This is the upper half of a toy robot's body. It closes over the electronics and holds the battery. Datum: the arms' common axis, on the seam; x sideways, y to the tail, z out of the back.

- Chest half meets it at z = 0, with a tongue 1.2 mm high that stands 0.94 to 1.76 mm in from the skin. Four 2.3 × 7 mm tapping screws come from there at (±18.3, −17) and (±18.6, 14.6), heads seated at z = −1.5.
- Each arm enters on the axis with a 20.4 mm square neck, corners R3. Its shoulder stands at x = ±32; keys 10 mm wide reach to y = ±12.5 at x = ±26.3 to ±29.1, and pull outward.
- The head's neck is 30 mm wide and reaches z = 9. Its flange, 35 mm wide, starts at y = −31.7 and pulls forward. The head's rounded back reaches y = −37.3 in the middle, at z = 9, and curves forward above and below; from z = 9 up the shell's front end follows it with a gap of 0.2 mm.
- Cell 25 × 37 × 6 mm with a connector 11.4 × 7.9 × 5.5 mm, replaceable with a screwdriver.
- At the tail, on the seam: USB-C plug grip 12.35 × 6.5 mm at x = −6.6, charge lamp's window at 2.2, switch at 7.2.
- A hand presses with 150 N.
- 100,000 a year.

The shell needs a battery bay, strong ends and several openings, all at series volume. I mould it in ABS with 1.8 mm walls, parted on the seam. Every side opening is cut by that seam, so the mould needs no slide. For the same reason the front end runs straight down to the seam below z = 9, where the head curves forward, and the gap there grows to over 1 mm.

The barrel's end walls are 2.8 mm thick and fill the space between the arms' keys and shoulders. Small crush ribs on the ends press on the shoulders and take up the play. A cross wall in front of the neck's flange stops the head from being pulled out.

The bay is 26.4 mm wide and 8 mm deep under a 1.6 mm door. That leaves 2 mm under the cell for a squeezed foam pad. The connector lies in a deeper well, with a window for its lead. A slot under the skin takes the door's tab; the core forms it through the bay's floor. Four bosses take the chest's screws, a fifth at (0, 17.4) takes the door's captive 2.3 × 12 mm screw, and a rebate laps the chest's edge.

The part in build123d (millimetres):

```python
"""Back shell."""

import functools
import math
from itertools import accumulate
from build123d import *

WALL, DRAFT, BOSS_DRAFT = 1.8, 0.6, 1
REBATE_OUT, REBATE_IN, REBATE_H = 0.84, 2.15, 1.35
PILOT, PILOT_DRAFT, CLEAR, BOSS, SEAT = 1.9, 0.7, 2.5, 4.4, 1.5
SCREW_ROOM = 0.55
CAPTIVE_L = 12
WAIST_L = 6
SIDES = (1, -1)  # left, right
SHOULDER = (82.5, 49)  # y and z of the barrel's axis
LEAN = 35  # the neck rises, and the face leans back, by this angle
FACE_OUT, FACE_UP = 75.3, 17  # the middle of the face from the barrel's axis, along and across the neck
HEAD_SEAM, HEAD_SPLIT = -6.5, -8  # the face shell's seam; the seam between top and jaw
BODY = Pos(0, *SHOULDER) * Rot(-LEAN, 0, 0)  # Y down the neck, Z out of the back
SKULL = BODY * Pos(0, -FACE_OUT, FACE_UP + HEAD_SPLIT)  # Y back from the face, Z out of the crown
HEAD_RIM = [(0, -41.4), (11, -41.2), (21.5, -38.7), (30, -31.5), (35.3, -21), (37.3, -8), (36.6, 3), (35.2, 13), (33.3, 21.5), (29.6, 27.4), (23.8, 30), (18.6, 31.1), (15.3, 32.9), (14.3, 37), (13.9, 40.6), (11.6, 42.8), (6, 43.2), (0, 43.2)]
HEAD_BELLY = [(0, -40.4), (11, -40.3), (21.8, -38), (30.4, -31.1), (35.8, -20.6), (38, -8), (37.7, 3), (37, 13.5), (35.6, 22.8), (32, 29.7), (25.4, 32.6), (19.8, 33.4), (16, 34.6), (14.4, 37.6), (13.6, 40.6), (11.2, 42.4), (6, 43), (0, 43)]
HEAD_NAPE = [(0, -39.2), (11, -39), (21.3, -36.7), (29.6, -30.1), (35, -20.3), (37.3, -8), (37, 3), (36.3, 13.5), (34.7, 22.7), (31.3, 29.4), (25.6, 33.4), (20.5, 35.3), (17, 36.3), (14, 37), (11.4, 37.4), (9, 37.7), (5, 38), (0, 38)]
HEAD_ROWS = [(6.5, 0, 0, 1), (8.7, 0.35, 0, 1), (11, 0.65, 0.01, 1), (13.3, 0.87, 0.04, 1), (15.5, 1, 0.12, 0.998), (17.7, 1, 0.24, 0.993), (20, 1, 0.4, 0.985), (24.5, 1, 0.75, 0.95), (28.5, 1, 1, 0.89), (32, 1, 1, 0.8), (34.6, 1, 1, 0.68), (36.3, 1, 1, 0.54), (37.3, 1, 1, 0.39), (37.8, 1, 1, 0.22), (38, 1, 1, 0.05)]
NAPE_LEAN = 0.03  # draft at the back of the head
NECK_HALF = 15
NECK_LOW = -15
NECK_SLOT = (-31.8, -29.2)  # the slot in the chest that holds its flange
BODY_RIM = [(0, -68), (16, -67), (27, -60), (28, -47), (26, -34), (25, -23), (25, -11), (25, 1), (24.3, 13), (20.5, 22.4), (11.5, 25.8), (0, 26)]
BODY_TOP = {1: [(0, -58), (8, -57.5), (13, -54), (14.5, -45), (15.5, -34), (16, -23), (16.2, -11), (16.2, 0), (15.8, 8.5), (13, 13), (7, 14.3), (0, 14.5)],
            -1: [(0, -58), (4, -57.5), (6.5, -54), (7, -45), (7.5, -34), (9, -23), (11, -12), (12, -4), (11.5, 2), (9, 5.5), (5, 6.8), (0, 7)]}
BODY_HIGH, BODY_SLOPE, BODY_FULL = {1: 24, -1: 19}, {1: 0, -1: 0.14}, {1: 2.3, -1: 2}
BARREL_R, BARREL_END, BARREL_BLEND, BARREL_WALL = 17.5, 31.9, 6, 2.8
BODY_SCREWS = [(s * x, y) for s in SIDES for x, y in [(18.3, -17), (18.6, 14.6)]]
BULKHEAD = (-34.3, -32.1)
BAY, BAY_FLOOR, BAY_WALL, WELL, WELL_FLOOR = (-13.2, 13.2, -31.5, 13), 14.4, 2, (-10.1, 10.1, 4.3, 12.6), 8.8  # the cell's connector lies in the well, below the bay's floor
LEAD_WINDOW, WELL_STOP = (-10, -1.6, -1.8, 5), 5.9  # its socket comes through the window on a flying lead
DOOR_T, DOOR_LEDGE, DOOR_SCREW, DOOR_EAR, DOOR_TAB = 1.6, 1, (0, 17.4), 18, 3.5
CELL, CELL_AT = (25, 37, 6), -29  # pouch cell 602535
DOOR_THREAD, DOOR_BOSS = DOOR_EAR + SEAT - WAIST_L, DOOR_EAR + SEAT - CAPTIVE_L - SCREW_ROOM  # where the pilot begins and the boss ends
USB_NOTCH, SWITCH_NOTCH = (6.5, 3.55), (2.7, 1.8)  # half sizes; the first clears a USB-C plug's grip of 12.35 x 6.5
LAMP_NOTCH = (2.2, 0.7, 0.9)
SOCKETS = {"left motor": (5.4, -8.5, 90, 1), "right motor": (-5.4, -8.5, -90, 1), "loom": (-3.2, -22.6, 0, 1), "microphone": (4.4, -22.6, 0, 1),
           "speaker": (-10.6, -17, 0, 1), "usb": (-6.6, 20.2, 180, 1), "switch": (7.2, 20.8, 180, 1)}
SHOULDER_END = 32
SPIGOT_HALF = 10.2
SPIGOT_R = 3
SPIGOT_GRIP, CRUSH_AT, CRUSH_W, CRUSH_L = 0.03, 13.3, 1.2, 10  # the notch is this much tight, and crush ribs on the barrel's end draw the keys against its wall


def post(at, d, root, tip, draft=BOSS_DRAFT):
    """A boss or core pin along Z that is d across at its tip."""
    high, plane = abs(tip - root), Plane((*at, root), z_dir=(0, 0, tip - root))
    return Solid.make_cone(d / 2 + high * math.tan(math.radians(draft)), d / 2, high, plane) if draft else Solid.make_cylinder(d / 2, high, plane)


def pilot(at, mouth, floor):
    """A tapping screw's cored hole with its lead-in."""
    way, tip = math.copysign(1, floor - mouth), PILOT - 2 * abs(floor - mouth) * math.tan(math.radians(PILOT_DRAFT))
    return [post(at, tip, mouth, floor, PILOT_DRAFT), post(at, PILOT - 0.2, mouth - way * 0.1, mouth + way * 0.4, 45)]


def outline(corners, z, inset=0.0):
    """A clockwise polygon with rounded corners (x, y, radius), moved in by inset."""
    points, arcs = [Vector(x, y, z) for x, y, _ in corners], []
    for k, (p, corner) in enumerate(zip(points, corners)):
        a, b = (p - points[k - 1]).normalized(), (points[(k + 1) % len(points)] - p).normalized()
        side, half = math.copysign(1, b.cross(a).Z), math.radians(a.get_angle(b)) / 2
        r = max(corner[2] - side * inset, 0.3)
        centre = p + (b - a).normalized() * (r + side * inset) / math.cos(half)
        arcs.append([centre + way * r for way in (Vector(-a.Y, a.X) * side, (a - b).normalized(), Vector(-b.Y, b.X) * side)])
    return Wire([e for one, two in zip(arcs, arcs[1:] + arcs[:1]) for e in (Edge.make_three_point_arc(*one), Edge.make_line(one[2], two[0]))])


def slab(corners, z0, z1, inset=0.0, draft=1.0):
    """An outline raised from z0 to z1, narrowing by its draft."""
    if not draft:
        return Solid.extrude(Face(outline(corners, z0, inset)), (0, 0, z1 - z0))
    return Solid.make_loft([outline(corners, z0, inset), outline(corners, z1, inset + abs(z1 - z0) * math.tan(math.radians(draft)))], ruled=True)


def rib(x0, x1, y0, y1, root, tip, r=0.0, draft=DRAFT):
    """A rib, pad or pocket along Z that has these sizes at its tip."""
    (x0, x1), (y0, y1) = sorted((x0, x1)), sorted((y0, y1))
    if r:
        return slab([(x0, y0, r), (x0, y1, r), (x1, y1, r), (x1, y0, r)], tip, root, draft=-draft)
    if not draft:
        return Solid.make_box(x1 - x0, y1 - y0, abs(tip - root), Plane((x0, y0, min(root, tip))))
    grown = abs(tip - root) * math.tan(math.radians(draft))
    return Solid.make_loft([Wire.make_polygon([(x0 - g, y0 - g, z), (x1 + g, y0 - g, z), (x1 + g, y1 + g, z), (x0 - g, y1 + g, z)]) for z, g in ((root, grown), (tip, 0))], ruled=True)


def grown(sizes, by):
    x0, x1, y0, y1 = sizes
    return x0 - by, x1 + by, y0 - by, y1 + by


def band(outer, inner, high):
    """The tongue or the rebate of a lapped seam."""
    return Solid.extrude(Face(outer, [inner]), (0, 0, high))


def blend(a, b, share):
    return [(p[0] + (q[0] - p[0]) * share, p[1] + (q[1] - p[1]) * share) for p, q in zip(a, b)]


def spots(half, inset=0.0, like=None):
    """The points of a symmetric outline, moved in by inset, and their distances along it."""
    points, like = ([Vector(*p) for p in h + [(-x, y) for x, y in h[-2:0:-1]]] for h in (half, like or half))
    steps = [0, *accumulate((b - a).length for a, b in zip(like, like[1:] + like[:1]))]
    curve = Edge.make_spline(points, periodic=True, parameters=steps).geom_adaptor()
    ways = [curve.DN(s, 1) for s in steps]
    return [p + Vector(-t.Y(), t.X()).normalized() * inset for p, t in zip(points, ways)], steps


def ring(half, z, inset=0.0, like=None, slope=0.0):
    points, steps = spots(half, inset, like)
    return Wire([Edge.make_spline([p + Vector(0, 0, z + slope * p.Y) for p in points], periodic=True, parameters=steps)])


def dome(rim, top, z0, z1, inset=0.0, full=2.0, slope=0.0):
    """A cushion that rounds over from its rim to a flat top."""
    turns = [math.radians(10 * k) for k in range(9)]
    rises, pulls = ([f(t) ** (2 / full) for t in turns] for f in (math.sin, math.cos))
    shares = [(r / rises[-1], (1 - p) / (1 - pulls[-1])) for r, p in zip(rises, pulls)]
    return Solid.make_loft([ring(blend(rim, top, 0.08 * r + 0.92 * p), z0 + (z1 - z0) * r, inset, rim, slope * r) for r, p in shares])


def arches(side, inset):
    """Sections of the top (1) or the jaw (-1), from the seam of the face to the back of the head."""
    split = [y for _, y in HEAD_RIM].index(HEAD_SPLIT)
    for deep, swell, fade, size in HEAD_ROWS:
        points, steps = spots(blend(blend(HEAD_RIM, HEAD_BELLY, swell), HEAD_NAPE, fade), inset, HEAD_RIM)
        deep -= inset * (deep + HEAD_SEAM) / (HEAD_ROWS[-1][0] + HEAD_SEAM)
        picks = range(split, len(points) - split + 1) if side > 0 else range(-split, split + 1)
        lean = NAPE_LEAN * (deep + HEAD_SEAM) / (HEAD_ROWS[-1][0] + HEAD_SEAM)
        highs = [(points[k].Y - HEAD_SPLIT) * size * (k not in (picks[0], picks[-1])) for k in picks]
        arch = [Vector(points[k].X * size, deep - lean * abs(z), z) for k, z in zip(picks, highs)]
        ways = [Vector(-0.03 * side, -lean * way, way * side) * size for way in (1, -1)]
        yield Edge.make_spline(arch, ways, parameters=[steps[k] if k >= 0 else -steps[-k] for k in picks], scale=False)


@functools.cache
def skull(side, inset=0.0, skirt=0.0):
    """One half of the head behind the face; the skirt carries it on past the seam."""
    wires = []
    for arch in arches(side, inset):
        a, b, up = arch.position_at(0), arch.position_at(1), arch.tangent_at(0)
        feet = [Vector(p.X + math.copysign(0.03 * skirt, p.X), p.Y - up.Y / abs(up.Z) * skirt, -side * skirt) for p in (b, a)] if skirt else []
        path = [b, *feet, a]
        wires.append(Wire([arch, *(Edge.make_line(p, q) for p, q in zip(path, path[1:]))]))
    return Solid.make_loft(wires)


@functools.cache
def trunk(side, inset=0.0):
    """The back (1) or the chest (-1) as a solid: the neck, blended into the barrel."""
    r, end = BARREL_R - inset, BARREL_END - inset
    with BuildPart() as half:
        add(dome(BODY_RIM, BODY_TOP[side], 0, side * (BODY_HIGH[side] - inset), inset, BODY_FULL[side], side * BODY_SLOPE[side]))
        add(Solid.make_cylinder(r, 2 * end + 2, Plane((-end - 1, 0, 0), x_dir=(0, side, 0), z_dir=(1, 0, 0)), 180))
        fillet([e for e in half.edges() if e.geom_type == GeomType.BSPLINE and e.bounding_box().size.Z > 5 and 12 < abs(e.center().X) < end - 1], BARREL_BLEND + inset)
        add(rib(-end + 0.3, end - 0.3, -80, 40, -side, side * 28), mode=Mode.INTERSECT)
    return half.part


def barrel_ends(side):
    """The ends of the barrel are thickened and have a collar, as the arms' keys pull on them."""
    wall = BARREL_END - BARREL_WALL + 0.02
    ends = lambda start: [rib(s * start, s * (BARREL_END + 1), -30, 30, side * 28, REBATE_H if side > 0 else 1) for s in SIDES]
    keys = Solid.make_cylinder(BARREL_R - 3.3, 2 * BARREL_END, Plane((-BARREL_END, 0, -side * 0.3), z_dir=(1, 0, 0)))
    return ends(wall) + [collar - keys for collar in ends(wall - 3)]


def crush_ribs(side):
    """Two ribs on each end of the barrel, which press on the arm's shoulder."""
    return [rib(s * (BARREL_END - 1), s * (SHOULDER_END + 0.02), t * CRUSH_AT - CRUSH_W / 2, t * CRUSH_AT + CRUSH_W / 2, 0, side * CRUSH_L, draft=0) for s in SIDES for t in SIDES]


def bulkhead(side):
    """The wall behind which the jaw's flange is caught, and the ribs that brace it beside the spigot; in the chest a second wall makes a close slot."""
    front, root = BULKHEAD[0], side * 28
    braces = [rib(s * (NECK_HALF + 0.5), s * (NECK_HALF + 1.7), front - 9, front + 1, root, -side) for s in SIDES]
    if side > 0:
        return [rib(-35, 35, *BULKHEAD, root, -side), *braces]
    return [rib(-35, 35, front, NECK_SLOT[0], root, -side), *braces, *[rib(s * NECK_HALF, s * 35, NECK_SLOT[1], NECK_SLOT[1] + 1.3, root, -side) for s in SIDES]]


def trunk_lap(outer, inner, high):
    return band(*(trunk(-1, inset).faces().filter_by(Plane.XY).sort_by(Axis.Z)[-1].outer_wire() for inset in (outer, inner)), high)


def notches(side):
    """Openings along the seam: the arms' spigots, the neck's spigot, the USB-C socket, the charge lamp and the switch."""
    half, out = SPIGOT_HALF - SPIGOT_GRIP, []
    for s in SIDES:
        corners = [(-half - 0.12, -2, 0.3), (-half, half, SPIGOT_R), (half, half, SPIGOT_R), (half + 0.12, -2, 0.3)]
        out.append(Plane((0, 0, 0), x_dir=(0, side, 0), z_dir=(1, 0, 0)).location * slab(corners, s * (BARREL_END - BARREL_WALL - 0.6), s * (BARREL_END + 1), draft=0))
    reach = FACE_UP + HEAD_SPLIT if side > 0 else FACE_UP + HEAD_SPLIT + NECK_LOW
    out.append(rib(-NECK_HALF - 0.06 * side, NECK_HALF + 0.06 * side, BULKHEAD[0] - 3, BULKHEAD[1] + 1, -2 * side, reach + 0.1 * side))
    for x, wide, high, less in [(SOCKETS["usb"][0], *USB_NOTCH, 0), (*LAMP_NOTCH, 0), (SOCKETS["switch"][0], *SWITCH_NOTCH, 1.1)]:
        out.append(rib(x - wide, x + wide, 22, 29, -2 * side, side * (high - less * (side < 0)), draft=2))
    return out


def head_room(side):
    """The head with a hair's gap round it, against which the neck ends."""
    return BODY.inverse() * SKULL * skull(side, -0.2, 12 * (side > 0))


def bay_pockets():
    """What is open to the back: the door's seat, the cell's bay, the connector's well and the seat of the door's ear."""
    top, (x, y) = BODY_HIGH[1], DOOR_SCREW
    return [rib(*grown(BAY, DOOR_LEDGE), top + 1, top - DOOR_T, r=2.5), rib(*BAY, top, BAY_FLOOR, r=1.5),
            rib(*WELL, top, WELL_FLOOR, r=1), rib(x - 3.3, x + 3.3, BAY[3] - 1, y + 3.2, top + 1, DOOR_EAR, r=1)]


def tab_slot():
    """The pocket under the back's skin into which the door's tab hooks."""
    return rib(-DOOR_TAB - 0.4, DOOR_TAB + 0.4, BAY[2] - DOOR_LEDGE - 1.9, BAY[2] + 0.5, 5, BODY_HIGH[1] - DOOR_T + 0.05, draft=1)


@functools.cache
def back_shell():
    top, (x, y) = BODY_HIGH[1], DOOR_SCREW
    with BuildPart() as shell:
        add([trunk(1), *crush_ribs(1)])
        with BuildPart(mode=Mode.SUBTRACT):
            add(trunk(1, WALL))
            add(bulkhead(1) + barrel_ends(1), mode=Mode.SUBTRACT)
            add(rib(-DOOR_TAB - 2.4, DOOR_TAB + 2.4, BULKHEAD[0] - 1.9, BULKHEAD[1], top, BAY_FLOOR - 3), mode=Mode.SUBTRACT)  # carries the bulkhead round the tab's slot
            add(rib(*grown(BAY, BAY_WALL), top, BAY_FLOOR - SEAT, r=3), mode=Mode.SUBTRACT)  # walls of the bay and the well
            add(rib(*grown(WELL, SEAT), top, WELL_FLOOR - SEAT, r=2.5), mode=Mode.SUBTRACT)
            add([rib(x - 4.7, x + 4.7, BAY[3], 26, top, DOOR_EAR - SEAT), post(DOOR_SCREW, BOSS + 0.4, top, DOOR_BOSS), rib(x - 1.5, x + 1.5, WELL[3], y, top, WELL_FLOOR - 1)], mode=Mode.SUBTRACT)
            add([post(at, BOSS, top, -0.5) for at in BODY_SCREWS], mode=Mode.SUBTRACT)
            add([rib(math.copysign(BAY[1], u), u, v - 1.5, v + 1.5, top, BAY_FLOOR - SEAT) for u, v in BODY_SCREWS if v < 0], mode=Mode.SUBTRACT)  # join the front bosses to the bay
        add(trunk_lap(REBATE_OUT, REBATE_IN, REBATE_H), mode=Mode.SUBTRACT)
        add(bay_pockets(), mode=Mode.SUBTRACT)
        add([rib(s * 10.5, s * 11.6, *ends, BAY_FLOOR - 0.5, top - DOOR_T - 1) for s in SIDES for ends in ((BAY[2] - 0.5, CELL_AT - 0.5), (CELL_AT + CELL[1] + 0.5, BAY[3] + 0.5))])  # stops at the cell's ends
        add(tab_slot(), mode=Mode.SUBTRACT)
        add([rib(s * WELL_STOP, s * (WELL_STOP + 1), WELL[2] + 2, WELL[3] - 2, WELL_FLOOR - 0.5, WELL_FLOOR + 1.5) for s in SIDES])  # stops at the connector's ends
        add(rib(*LEAD_WINDOW, BAY_FLOOR + 0.01, WELL_FLOOR - 2), mode=Mode.SUBTRACT)
        add(notches(1), mode=Mode.SUBTRACT)
        add([hole for at in BODY_SCREWS for hole in pilot(at, 0, 17 if at[1] < 0 else 14)], mode=Mode.SUBTRACT)
        add([post(DOOR_SCREW, CLEAR + 0.1, DOOR_EAR, DOOR_THREAD), *pilot(DOOR_SCREW, DOOR_THREAD, DOOR_BOSS)], mode=Mode.SUBTRACT)  # the undone thread has room under the door
    return shell.part


with BuildPart() as shell:
    add(back_shell())
    add(head_room(1), mode=Mode.SUBTRACT)

result = shell.part
```
